We need the rear half of a toy robot's left upper arm, split lengthwise. In mm, arm hanging: x outward along the shoulder's axis from the housing's face, y backward, z up.

- Shoulder: a 48.3 mm round socket centred at x −11.9, and a 12.3 mm bearing from x −15.5 to −16.9. The front half meets yours at y 0 here.
- Notched wheel: x −15.1 to −6.3, with a 15.08 mm square hole, corners up, down, front and back. The arm must turn it.
- Forearm: its end wall, 1.9 thick, has a 17.2 mm square hole, corners on the seam, centred at (24.6, 15.5, −17.3). The forearm hangs 21.5° outward from −z and must not turn or pull off.
- Front half: a 5.2 mm screw boss ends at y 4, at x 17, z −7.5.

A child may push the hand with 20 N, 137 mm from the elbow. Quantity: 100,000 yearly.

The elbow lies 15.5 mm behind the shoulder, so a flat seam can't serve both ends. I let the seam climb back along the tube, from y 0 at the ball to y 15.5 at the elbow, and the mould parts on that twisted surface.

ABS with 1.9 mm walls is enough. The push gives 20 × 0.137 = 2.7 N m at the elbow; its 17 mm square neck with an 11 mm square bore, bent across its corners, sees about 2,700 / 478 = 6 MPa when the push is sideways, along the seam. Pushed forward or back, the two halves bend each by itself, and see about 2,700 / 214 = 13 MPa. ABS yields at about 40 MPa.

The ball is 48 mm, which leaves 0.15 mm in the socket. Behind it come a 15 mm square for the wheel and a 12 mm journal, bored to 7 mm, which leaves 2.5 mm round the journal. The wheel, pushed over the square, also holds the halves together there.

At the elbow the square neck stops the forearm turning. A flange of 26.4 mm behind its wall is wider than the hole's 24.3 mm diagonal, so it can't pull off. One screw from behind closes the middle.

Both squares have square bores, with corners toward the outer corners: 9 mm from the ball to x −13, and 11 mm through the elbow. That leaves 3 mm at the flats and 4.2 mm from corner to corner. Round bores of 7 and 11 mm would leave 7.1 mm from bore to corner at the shoulder and 6.5 mm at the elbow, beside walls of 1.9 mm, and the squares would sink in the mould. The front half needs the same two bores, which I ask of its designer; the sums above count on them.

The model, in build123d:

```python
"""Left arm back."""

import math
from build123d import *

WALL = 1.9
DRAFT, CORE_DRAFT, SKIN_DRAFT, END_DRAFT = 0.9, 0.55, 3, 1  # round pins, flat cores, and a loft's sides and ends
PILOT, CLEAR_HOLE, BOSS_D = 2.06, 2.9, 5.2
WELL_D, WELL_POST, WELL_FLOOR, WELL_SOCKET = 5.6, 8.2, 1.8, 1
FAIRING = 40  # passes that draw a loft to its sections
ARMOUR_LEAN = 14.5
JOURNAL_END_D, JOURNAL_BORE, JOURNAL_SQUARE, JOURNAL_L = 12, 7, 15, 18.5
SQUARE_BORE, SQUARE_BORE_END = 9, 13  # inside the journal's square; it ends before the round journal
WHEEL_DEPTH = 15.1
BALL_R, BALL_SINK, ARM_ROOT, ROOT_LEAN = 24, 11.9, 18.4, 7.5  # the tube leaves the ball so far from its centre
BALL_BACK = (6.8, 4.8)  # its depth in the middle and at the rim
ELBOW, SPLAY, FOREARM_L = {1: (24.6, -17.3), -1: (27.6, -18.5)}, {1: 7, -1: -2.5}, 91  # out along the shoulder's axis, and above it
ARM_ROWS = [(0, 14.6, 0, 14.3, 15.2), (2.4, 14, 5.5, 14.4, 18.6), (2.5, 14, 11, 14.8, 20.2), (0, 14.2, 15.5, 15.5, 16)]
ARM_GROOVE, ARM_GROOVE_SIZE = [(4.5, -1), (22, -6, 22), (29.5, -24)], (2, 0.6)  # its width and depth
ARM_SCREW, ARM_WALL_SLANT = (17, -7.5, 7), 1.5
ELBOW_SQUARE, ELBOW_FLANGE, ELBOW_BORE = 17, 13.2, 11  # the bore is square too
LAUNCHER_WALL = 2.3
FRONT = Plane.XZ  # outlines as (x, z); heights run forward
TOP = Plane.XY


def slope(degrees):
    return math.tan(math.radians(degrees))


def polar(radius, degrees):
    return radius * math.cos(math.radians(degrees)), radius * math.sin(math.radians(degrees))


def oblong(u0, u1, v0, v1, r=0):
    return [(u0, v0, r), (u1, v0, r), (u1, v1, r), (u0, v1, r)]


def inset(points, by):
    """The outline moved inward; a point is (u, v) or (u, v, corner radius)."""
    p = [Vector(q[0], q[1]) for q in points]
    turn = math.copysign(1, sum(a.cross(b).Z for a, b in zip(p, p[1:] + p[:1])))
    out = []
    for k, q in enumerate(points):
        a, b = (p[k] - p[k - 1]).normalized(), (p[(k + 1) % len(p)] - p[k]).normalized()
        moved = p[k] + Vector(-a.Y - b.Y, a.X + b.X) * (turn * by / (1 + a.dot(b)))
        radius = q[2] if len(q) > 2 else 0
        out.append((moved.X, moved.Y, radius and max(radius - by * turn * math.copysign(1, a.cross(b).Z), 0.2)))
    return out


def outline(plane, points, height=0):
    p = [plane.from_local_coords((q[0], q[1], height)) for q in points]
    corners = []
    for k, q in enumerate(points):
        a, b = (p[k - 1] - p[k]).normalized(), (p[(k + 1) % len(p)] - p[k]).normalized()
        radius, half = q[2] if len(q) > 2 else 0, math.radians(a.get_angle(b)) / 2
        run = radius / math.tan(half)
        corners.append((p[k] + a * run, p[k] + (a + b).normalized() * (radius / math.sin(half) - radius), p[k] + b * run, radius))
    edges = []
    for this, following in zip(corners, corners[1:] + corners[:1]):
        if this[3]:
            edges.append(Edge.make_three_point_arc(*this[:3]))
        edges.append(Edge.make_line(this[2], following[0]))
    return Wire(edges)


def stack(plane, *levels):
    """A faceted solid through levels (height, outline)."""
    solid = Solid.make_loft([outline(plane, points, height) for height, points in levels], ruled=True)
    return Solid(Shell([Face(f.outer_wire()) if f.geom_type != GeomType.PLANE and f.is_planar else f for f in solid.faces()]))


def prism(plane, points, h0, h1, draft=DRAFT):
    """The outline is true at height h0 and narrows toward h1; with a negative draft it widens."""
    if not draft:
        return Solid.extrude(Face(outline(plane, points, h0)), plane.z_dir * (h1 - h0))
    return stack(plane, (h0, inset(points, 0)), (h1, inset(points, abs(h1 - h0) * slope(draft))))


def rod(plane, u, v, d, h0, h1, draft=DRAFT):
    """A pin, boss or hole: d across at height h0, narrowing toward h1."""
    at = Plane(plane.from_local_coords((u, v, h0)), x_dir=plane.x_dir, z_dir=plane.z_dir * math.copysign(1, h1 - h0))
    length = abs(h1 - h0)
    return Solid.make_cone(d / 2, d / 2 - length * slope(draft), length, at) if draft else Solid.make_cylinder(d / 2, length, at)


def turned(profile, at=TOP, angle=360):
    """Revolved about the z of at, from points (r, z); a list among them is a smooth curve."""
    runs = [[at.from_local_coords((r, 0, z)) for r, z in (p if isinstance(p, list) else [p])] for p in profile]
    edges = []
    for run, following in zip(runs, runs[1:] + runs[:1]):
        if len(run) > 1:
            edges.append(Edge.make_three_point_arc(*run) if len(run) == 3 else Edge.make_spline(run))
        if (run[-1] - following[0]).length > 1e-6:
            edges.append(Edge.make_line(run[-1], following[0]))
    return Solid.revolve(Face(Wire(edges)), angle, Axis(at.origin, at.z_dir))


def axis_at(plane, u, v, height=0, side=1):
    return Plane(plane.from_local_coords((u, v, height)), x_dir=plane.x_dir, z_dir=plane.z_dir * side)


def beyond(plane, side, height=0):
    """All that lies on one side of a parting plane."""
    return prism(plane, oblong(-500, 500, -500, 500), height, side * 500, 0)


def one(shapes):
    """The solids of a boolean's result as one shape."""
    solids = [s for shape in (shapes if isinstance(shapes, list) else [shapes]) for s in shape.solids()]
    return solids[0] if len(solids) == 1 else Compound(solids)


def join(first, *others):
    return one(first.fuse(*others))


def less(first, *others):
    return one(first.cut(*others))


def common(first, second):
    return one(first.intersect(second))


def arch(plane, side, a, b, high, crown=0.5, full=(0.55, 0.55), lean=SKIN_DRAFT, drop=0, tilt=0):
    """Half a section, from rim point a over a crown to rim point b. full: 0.55 is an ellipse, 1 nearly square."""
    a, b = (plane.from_local_coords((*p, -side * drop)) for p in (a, b))
    up = (plane.z_dir * side + plane.y_dir * tilt) * (high + drop)
    foot = a + (b - a) * crown
    first, second = ([p, p + up * k + (foot - p).normalized() * min(k * high * slope(lean), 0.25 * (foot - p).length), foot + up + (p - foot) * k] for p, k in zip((a, b), full))
    return [*first, foot + up, *reversed(second)]


def faired(values):
    """The poles of a smooth curve through evenly spaced values."""
    n, poles = len(values) - 1, values
    blends = [[math.comb(n, j) * (i / n) ** j * (1 - i / n) ** (n - j) for j in range(n + 1)] for i in range(n + 1)]
    for _ in range(FAIRING):
        poles = [pole + value - sum(w * p for w, p in zip(blend, poles)) for pole, value, blend in zip(poles, values, blends)]
    return poles


def lofted(*runs, twisted=False):
    """A half body lofted through runs of arches, with a crease from one run to the next. The seam of a single run may be twisted."""
    faces, rim, chords = [], [], []
    for run in runs:
        rails = [list(zip(*(faired(values) for values in zip(*(tuple(a[k]) for a in run))))) for k in range(7)]
        faces += [Face.make_bezier_surface(rails[:4]), Face.make_bezier_surface(rails[3:])]
        rim += [Edge.make_bezier(*rails[0]), Edge.make_bezier(*rails[6])]
    for end in (runs[0][0], runs[-1][-1]):
        chords.append(Edge.make_line(end[0], end[6]))
        faces.append(Face(Wire([Edge.make_bezier(*end[:4]), Edge.make_bezier(*end[3:]), chords[-1]])))
    seam = Face.make_bezier_surface(rails[::6]) if twisted else Face(Wire([*rim[::2], chords[1], *rim[::-2], chords[0]]))
    return Solid(Shell([*faces, seam]))


def pilot(plane, u, v, mouth, depth):
    return rod(plane, u, v, PILOT, mouth - math.copysign(0.1, depth), mouth + depth)


def screw_posts(plane, screws, side, heads, draft=DRAFT):
    if side == heads:
        return [rod(plane, u, v, WELL_POST, -side * (seat + WELL_SOCKET), side * 70, -draft) for u, v, seat, _ in screws]
    return [rod(plane, u, v, BOSS_D, side * seat, side * 70, -draft) for u, v, seat, _ in screws]


def screw_holes(plane, screws, side, heads):
    if side != heads:
        return [pilot(plane, u, v, side * seat, side * depth) for u, v, seat, depth in screws]
    socket, mouth = BOSS_D / 2 + 0.1, WELL_D / 2 + 90 * slope(DRAFT)
    well = [(0, -2), (socket + 0.3, -2), (socket, 0), (CLEAR_HOLE / 2, 0), (CLEAR_HOLE / 2, WELL_FLOOR), (WELL_D / 2, WELL_FLOOR), (mouth, 90 + WELL_FLOOR), (0, 90 + WELL_FLOOR)]
    return [turned(well, axis_at(plane, u, v, -side * seat, side)) for u, v, seat, _ in screws]


def ball(at, grow=0, deeper=0, angle=360):
    """The shoulder's ball, cut off behind in a flat cone."""
    r, (middle, rim) = BALL_R + grow, (depth + grow + deeper for depth in BALL_BACK)
    start = math.degrees(math.asin((BALL_SINK - rim) / r))
    arc = [(u, v - BALL_SINK) for u, v in (polar(r, start), polar(r, 45))]
    return turned([(0, -middle), [*arc, (0, r - BALL_SINK)]], at, angle)


def diamond(flats):
    return [polar(flats / math.sqrt(2), 90 * k) for k in range(4)]


JOURNAL = Plane((0, 0, 0), x_dir=(0, 0, 1), z_dir=(1, 0, 0))
FOREARM_WALL = {1: WALL, -1: LAUNCHER_WALL}
ELBOW_BACK, ARM_TILT = ARM_ROWS[-1][2], slope(END_DRAFT)
ARM_SCREW_AT, ARM_SCREWS = FRONT.offset(-ARM_SCREW[2]), [(*ARM_SCREW[:2], 3, 7.5)]


def arm_sections(hand):
    """Planes on the seam from the ball to the elbow, with u across the tube and v back along it."""
    root = Vector(*polar(ARM_ROOT, -ROOT_LEAN)) - Vector(BALL_SINK, 0)
    chord, first, last = Vector(*ELBOW[hand]) - root, 90 - ROOT_LEAN, ARMOUR_LEAN + SPLAY[hand]
    planes = []
    for k, (out, _, back, *_) in enumerate(ARM_ROWS):
        share = k / (len(ARM_ROWS) - 1)
        middle, (c, s) = root + chord * share + chord.normalized().rotate(Axis.Z, 90) * out, polar(1, first + (last - first) * share)
        planes.append(Plane((middle.X, back, middle.Y), x_dir=(c, 0, s), z_dir=FRONT.z_dir))
    return planes


def forearm_plane(hand):
    elbow = arm_sections(hand)[-1]
    return Plane(elbow.origin, x_dir=elbow.x_dir, z_dir=elbow.y_dir).offset(-FOREARM_L - 0.25)


def arm_tube(hand, side, wall=0, ends=(0, 0)):
    """The tube sweeps outward, down and back. With a wall it is the room inside; ends moves its first and last section toward the ball."""
    shifts = [ends[0], *[0] * (len(ARM_ROWS) - 2), ends[1]]
    return lofted([arch(plane, side, (wall - half, v), (half - wall, v), depths[side < 0] - ARM_WALL_SLANT * wall, drop=wall, tilt=ARM_TILT)
                   for plane, (_, half, _, *depths), v in zip(arm_sections(hand), ARM_ROWS, shifts)], twisted=True)


def past_end(section, side, way):
    """All that lies beyond an end of the tube."""
    return beyond(Plane(section.origin, x_dir=section.x_dir, z_dir=section.y_dir - section.z_dir * (side * ARM_TILT)), way)


def arm_skin(hand, side):
    (root, *_, elbow), neck, under = arm_sections(hand), forearm_plane(hand), FOREARM_L - FOREARM_WALL[hand]
    r = JOURNAL_END_D / 2
    end = turned([(0, -JOURNAL_L), (r - 0.3, -JOURNAL_L), (r, 0.3 - JOURNAL_L), (r, 1 - WHEEL_DEPTH), (0, 1 - WHEEL_DEPTH)], JOURNAL)
    key = common(prism(JOURNAL, diamond(JOURNAL_SQUARE), 0, -JOURNAL_L, 0), turned([(0, 1), (2 * r, 1), (2 * r, 0.6 - WHEEL_DEPTH), (0, -0.8 - WHEEL_DEPTH)], JOURNAL))
    upper = join(ball(JOURNAL), key, end)
    lower = join(turned([(0, under - 2.7), (ELBOW_FLANGE, under - 2.2), (ELBOW_FLANGE, under - 0.3), (0, under + 0.1)], neck), prism(neck, diamond(ELBOW_SQUARE), under - 1, FOREARM_L + 2, 0))
    tube = arm_tube(hand, side)
    if side > 0:
        wide, deep = ARM_GROOVE_SIZE
        band = [(x + way * wide / 3, z + way * wide / 2, *radius) for way in (1, -1) for x, z, *radius in ARM_GROOVE[::way]]
        tube = less(tube, less(prism(FRONT, band, -ELBOW_BACK, 30, -CORE_DRAFT), arm_tube(hand, side, deep / ARM_WALL_SLANT, (0.3, -0.3))))
    return join(tube, *(common(common(part, beyond(plane, side)), past_end(plane, side, way)) for part, plane, way in ((upper, root, 1), (lower, elbow, -1))))


def arm_rooms(hand, side, thin=0):
    """The hollow ball with its journal, the tube, and the way through the elbow. Square bores keep both squares from sinking."""
    square = prism(JOURNAL, diamond(SQUARE_BORE + 2 * thin), -1, -SQUARE_BORE_END - thin, 0)
    hollow = join(ball(JOURNAL, thin - WALL), square, rod(JOURNAL, 0, 0, JOURNAL_BORE + 2 * thin, 0, -JOURNAL_L - 1, 0))
    return [hollow, arm_tube(hand, side, WALL - thin, (WALL + thin, WALL - thin)), prism(forearm_plane(hand), diamond(ELBOW_BORE + 2 * thin), FOREARM_L - 6, FOREARM_L + WALL + 1, 0)]


hand = 1
side = -1

hollow, tube, way = arm_rooms(hand, side)
posts = screw_posts(ARM_SCREW_AT, ARM_SCREWS, side, -1, 2 * DRAFT)
with BuildPart() as shell:
    add(arm_skin(hand, side))
    for room in (less(tube, *posts), hollow, way):
        add(room, mode=Mode.SUBTRACT)
    if side < 0:
        add(common(*posts, beyond(ARM_SCREW_AT, 1, -6)))
    add(screw_holes(ARM_SCREW_AT, ARM_SCREWS, side, -1), mode=Mode.SUBTRACT)

result = shell.part
```
